- Brings an output socket's return current back to a capacitor terminal: about 7 A rms at 13.56 MHz, kept out of the steel case.
- Datum: M3 screw hole on the terminal's flat top, at the upper face of another 0.61 mm strap that already lies there.
- Rear panel's inner face: 176 mm behind.
- Socket centre: 42.5 mm to the right, 20.9 mm below. The panel has a 16 mm hole there and four M3 screws on an 18.3 mm square.
- A frame top lies 0.9 mm below the datum, up to 37.5 mm behind it.
- High-voltage parts, to be cleared by 10 mm:
  - coil of 34.5 mm radius, axis 40.5 mm left and 40.9 mm below
  - rotor of 30 mm radius, axis 42.5 mm right and 42.4 mm below
- Strap from that rotor to the socket's pin, also at up to 2 kV peak: 12 mm wide, its rear face 6.5 mm in front of the panel. The pin ends 8.5 mm in front of the panel, so 10 mm cannot be had here.
- Cover 12.6 mm above.
- 300 a year.

Copper sheet of 0.61 mm, silver plated, gives the current a better path than plated steel and screwed seams. It is one laser blank with one bend.

A strip 20 mm wide runs straight back at the terminal's height. It passes over the frame and stays about 16 mm from the coil and 23 mm from the rotor. Its inductance, roughly 0.0002 × 176 × (ln(352/20.6) + 0.5) = 0.12 µH, is small enough to be tuned out with the rest of the circuit.

At the panel the strip turns down into a plate 66.2 × 27.4 mm that reaches across to the socket. The plate has the 16 mm opening and four 3.4 mm holes, so the socket's own screws clamp it all round the opening, where the return current arrives. A single 3.4 mm hole fixes the front end.

The plate does not keep 10 mm from the strap on the socket's pin: the gap is 5.9 mm. The hardest load, 3 − j250 Ω at 100 W, puts 5.8 A × 250 Ω = 1.4 kV rms or 2 kV peak on that strap. This is 0.34 kV/mm, against about 3 kV/mm for air between smooth faces, so the plate can stay. The ends of the socket's screws come nearer, to 2.6 mm or 0.8 kV/mm, and must be free of burrs.

CAD program (OpenSCAD, mm):

```openscad
// Return strap, drawn in its place in the case.
// Origin: middle of the case's front bottom edge; x right, y back, z up.
// The brief's datum is at [98.5, 82.5, 90.87].

$fn = 96;

DEPTH = 260;
SHEET = 1.52;
CLEAR_M3 = 3.4;
BACK = DEPTH - SHEET;
LOAD_X = 98.5;
TUNE_X = 141;
SHAFT_Z = 48.5;
LOAD_Y = 50;
FRAME_GAP = 65;
BUS = 9.525;  // rotor terminal bar
BUS_Z = 37;
BUS_TOP = SHAFT_Z + BUS_Z + BUS / 2;
STRAP_T = 0.61;
EARTH_STRAP_W = 20;
JACK_Z = 70;
JACK_FLANGE = 25.4;
JACK_HOLES = 18.3;
JACK_BORE = 16;
CAPACITOR = [LOAD_X, LOAD_Y + FRAME_GAP / 2];
eps = 0.01;

z = BUS_TOP + 1.5 * STRAP_T;  // middle of this strap's upper leg; another strap lies between it and the bar
plate = JACK_FLANGE + 2;
left = LOAD_X - EARTH_STRAP_W / 2;
length = TUNE_X - LOAD_X + (EARTH_STRAP_W + plate) / 2;

function arc(centre, r, from, to, n = 24) =
    [for (i = [0:n]) let (a = from + (to - from) * i / n) centre + r * [cos(a), sin(a)]];

// Side view of the bent sheet, y across and z up; t is also the inner bend radius.
module folded(start, back, top, bottom, t) {
    bend = [back - 2 * t, top - 2 * t];
    polygon(concat(
        [[start, top]],
        arc(bend, 2 * t, 90, 0),
        [[back, bottom], [back - t, bottom]],
        arc(bend, t, 0, 90),
        [[start, top - t]]
    ));
}

// Front view, x across and z up: the jack plate and the strap that rises from it.
module outline() {
    difference() {
        union() {
            translate([left + 3, JACK_Z - plate / 2 + 3])
                offset(r = 3)
                    square([length - 6, plate - 6]);
            translate([left, JACK_Z])
                square([EARTH_STRAP_W, z + STRAP_T - JACK_Z]);
        }
        translate([TUNE_X, JACK_Z])
            circle(d = JACK_BORE);
        for (i = [-1, 1], j = [-1, 1])
            translate([TUNE_X + i * JACK_HOLES / 2, JACK_Z + j * JACK_HOLES / 2])
                circle(d = CLEAR_M3);
    }
}

difference() {
    intersection() {
        translate([left - eps, 0, 0])
            rotate([90, 0, 90])
                linear_extrude(length + 2 * eps)
                    folded(CAPACITOR[1] - EARTH_STRAP_W / 2, BACK, z + STRAP_T / 2,
                           JACK_Z - plate / 2 - eps, STRAP_T);
        translate([0, BACK + eps, 0])
            rotate([90, 0, 0])
                linear_extrude(BACK)
                    outline();
    }
    translate([CAPACITOR[0], CAPACITOR[1], z - STRAP_T])
        cylinder(d = CLEAR_M3, h = 2 * STRAP_T);
}
```
